Needed: 50,000 a year, for the pen lift of a battery toy.

- Job: raise a follower 2.2 mm from a middle height, hold it there, and in a third position drop at least 0.8 mm clear of it. It must stay put in each position with the motor off.
- Datum: the motor's mounting face, shaft up. Shaft: 5 mm, 10 mm long (up to 0.6 mm more), its last 6 mm with flats 3 mm apart. A 9 mm boss stands 1.5 mm high round it.
- A fixed deck lies 8.3 mm up, with an 11 mm hole round the shaft.
- Follower: a 5 mm ball nose, 8 mm from the shaft, centre 14 mm up at middle height, pressing down with about 1 N.
- Stops: two pegs on the deck, 3 mm across and 2.4 mm high, 12.5 mm from the shaft. Seen from above they stand 57.5° and 162.5° anticlockwise from the follower.
- Motor torque: 34 mN m.

A small load that has to stay put without power suggests a face cam with flats. I mould it in acetal, which slides well on the deck and under the nose.

The track has three level stretches joined by 30° ramps. On a ramp the nose takes about 1 N × 8 mm × tan 41° = 7 mN m. The skirt rubs on the deck under the same load and takes about 0.2 × 1 N × 9 mm = 2 mN m more, so the motor needs about 9 mN m of its 34. On a flat the nose has nothing to push against, so the cam rests.

The skirt is 20 mm across and rides on the deck, so the follower's load doesn't go into the gearbox. The cam is hollow, with a 1.6 mm skirt and a 1.8 mm skin under the track.

A lug 2.4 mm wide stands out 3.1 mm and meets the pegs after 80° of travel: 30° to clear, 50° to lifted. The skirt itself passes inside them.

The central boss takes the shaft. A round bore guides it first, then ramps turn the flats into line, and the flats grip by 0.04 mm.

The model, in FreeCAD:

```python
"""Lift cam. A face cam with three dwells: clear of the follower, level with the paper for setting other pens, and lifted. Its skirt rides on the deck. The origin is on the motor's face."""

import math
import FreeCAD as App
import Part
from FreeCAD import Vector

draft = 0.7
slope = math.tan(math.radians(draft))
thin = 1.6
seam_z = 36
slot_high = 9.4
deck_top = seam_z - slot_high / 2
motor_boss_high = 1.5
shaft_d, shaft_af, shaft_long, shaft_flat = 5, 3, 10, 6
shaft_press, shaft_ramp = 0.04, 1.2
hinge_y = 24
lift_motor_z, cam_y = 23, -28
cam_d = 20
cam_track = 8
cam_slope = 30
cam_dwell = 1.6
cam_lug = (3.1, 2.4)
cam_lug_turn = 30
lift_range = (-0.8, 2.1)  # below 0 the cam lets go, and the paper carries the pen
cam_drop, cam_rise = ((hinge_y - cam_y + cam_track) * math.tan(math.radians(abs(end))) for end in lift_range)
follower_d = 5
follower_z = 37


def peg(root, tip, d):
    """A boss or a cored hole, d across at its tip and wider toward its root by the draft."""
    run = Vector(*tip) - Vector(*root)
    return Part.makeCone(d / 2 + run.Length * slope, d / 2, run.Length, Vector(*root), run)


def prism(points, half):
    """An outline of (x, z) points, extruded by half to each side of the XZ plane."""
    corners = [Vector(x, -half, z) for x, z in points]
    return Part.Face(Part.makePolygon(corners + corners[:1])).extrude(Vector(0, 2 * half, 0))


def double_d(mouth, way, long, more=0.0):
    """The stepper's shaft, 5 mm with 3 mm across flats."""
    af = shaft_af + more
    flats = Part.makeBox(af, 2 * shaft_d, 4 * long, Vector(-af / 2, -shaft_d, mouth - 2 * long))
    return Part.makeCylinder((shaft_d + more) / 2, long, Vector(0, 0, mouth), Vector(0, 0, way)).common(flats)


def lead_in(body, centre, d, size=0.4):
    """Chamfers the end of a shaft or the mouth of a bore that is about d across."""
    rims = [e for e in body.Edges if isinstance(e.Curve, Part.Circle)
            and (e.Curve.Center - Vector(*centre)).Length < 0.01 and abs(2 * e.Curve.Radius - d) < 0.4]
    return body.makeChamfer(size, rims)


def shaft_socket(body, mouth, way):
    """The seat for a stepper's shaft, whose face lies at height mouth; way is the shaft's direction. The shaft may be 0.6 longer than drawn.
    The round part only guides; ramps turn the shaft's flats into line before they grip."""
    ramp, half = mouth + way * (shaft_long - shaft_flat + 0.6), (shaft_af - shaft_press) / 2
    side = [(shaft_d / 2 + 0.2, mouth), (shaft_d / 2 + 0.2, ramp), (half, ramp + way * shaft_ramp)]
    entry = prism(side + [(-x, z) for x, z in side[::-1]], shaft_d)
    entry = entry.common(Part.makeCylinder((shaft_d + shaft_press) / 2, shaft_long, Vector(0, 0, mouth), Vector(0, 0, way)))
    return body.cut(entry).cut(double_d(mouth, way, shaft_long + 0.6, -shaft_press))


skirt, ball, r = deck_top - lift_motor_z, follower_z - lift_motor_z, follower_d / 2
grade, foot = math.tan(math.radians(cam_slope)), cam_dwell / 2 + r * math.tan(math.radians(cam_slope / 2))


def below_the_track(by):
    track = [(cam_d, cam_rise), (foot + cam_rise / grade, cam_rise), (foot, 0), (-cam_dwell / 2, 0), (-cam_dwell / 2 - cam_drop / grade, -cam_drop), (-cam_d, -cam_drop)]
    return prism([(-cam_d, 0), (cam_d, 0)] + [(x, ball - r + z - by) for x, z in track], cam_d)


hollow = peg((0, 0, skirt), (0, 0, skirt + 8), cam_d - 2 * thin - 0.2).common(below_the_track(1.8))

cam = peg((0, 0, skirt), (0, 0, skirt + 8), cam_d - 0.2).common(below_the_track(0))
lug = Part.makeBox(cam_lug[0] + 1, cam_lug[1], 2.4, Vector(cam_d / 2 - 1, -cam_lug[1] / 2, skirt))
lug.rotate(Vector(0, 0, 0), Vector(0, 0, 1), cam_lug_turn)
cam = cam.fuse(lug).removeSplitter().cut(hollow)
for end in (ball - r + cam_rise, motor_boss_high + 0.7):
    cam = cam.fuse(peg((0, 0, skirt + 2), (0, 0, end), 8.3 - 2 * slope * abs(end - skirt - 2))).removeSplitter()
cam = shaft_socket(cam, 0, 1).removeSplitter()
cam = lead_in(cam, (0, 0, motor_boss_high + 0.7), shaft_d)

result = cam
Part.show(result)
```
